A small field vehicle carries a solar panel on a cross rail. This post holds one end of that rail above the side frame. Two per vehicle, 20 a year.

Heights are from the top face of the base rail on which the post stands:
- The base rail is 30 mm wide, a slotted profile for M6 slot nuts.
- A joining plate on the outer side has M6 holes at 15 and 45 mm.
- A lower cross rail, 30 mm high, butts on the inner face with its middle at 15 mm.
- The panel's cross rail, also 30 mm high, butts there with its middle at 407 mm, and has a bracket under it.
- A corner bracket stands on the base rail against the front face, with its M6 screw at 18 mm.
- A cable clip sits on the rear face at 220 mm.
- Load: 50 N downward. Struts take the fore-and-aft forces.
- Outdoors, with blown sand. Crews must be able to shift the rails with hand tools.

Fittings meet this post on four sides at different heights, and the rails must stay adjustable. A slotted profile gives every face a continuous M6 seat, so the post needs no holes of its own.

I use the 30 x 30 mm section of the neighbouring rails, in 6063-T6. Faces then lie flush, and a flat joining plate spans post and base rail without packing. The slot is 8.2 mm wide at its mouth. 50 N is trivial for this section; the fittings set its size, not strength.

The post is sawn from stock with both ends square, because its foot bears directly on the base rail. It is 445 mm long. The panel's cross rail ends at 407 + 15 = 422 mm, so its whole end face lies against the post, with 23 mm to spare.

The part in CadQuery (millimetres):

```python
"""Panel post."""

import cadquery as cq

RAIL, HALF = 30, 15  # slotted profile 30 x 30, slot 8, for M6 hammer nuts
SLOT, LIP, SLOT_ROOM, SLOT_DEPTH, RAIL_CORE = 8.2, 2, 16.5, 9, 6.8
BASE_Z = 405
BASE_TOP = BASE_Z + HALF
POST_TOP = 865

long = POST_TOP - BASE_TOP

face, floor = HALF - LIP, HALF - SLOT_DEPTH
slot = [(SLOT / 2, HALF), (SLOT / 2, face), (SLOT_ROOM / 2, face), (SLOT_ROOM / 2, floor + 3.3), (SLOT_ROOM / 2 - 3.3, floor)]
groove = cq.Workplane("XY").polyline(slot + [(-x, y) for x, y in slot[::-1]]).close().extrude(long)

void = (
    cq.Workplane("XY")
    .center(11.6, 11.6)
    .rect(4, 4)
    .extrude(long)
    .edges("|Z and >X and >Y")
    .fillet(0.6)
    .edges("|Z and (<X or <Y)")
    .fillet(0.5)
)

rail = (
    cq.Workplane("XY")
    .rect(RAIL, RAIL)
    .extrude(long)
    .edges("|Z")
    .fillet(2)
    .cut(cq.Workplane("XY").circle(RAIL_CORE / 2).extrude(long))
)
for a in range(0, 360, 90):
    rail = rail.cut(groove.rotate((0, 0, 0), (0, 0, 1), a))
    rail = rail.cut(void.rotate((0, 0, 0), (0, 0, 1), a))

result = rail
```
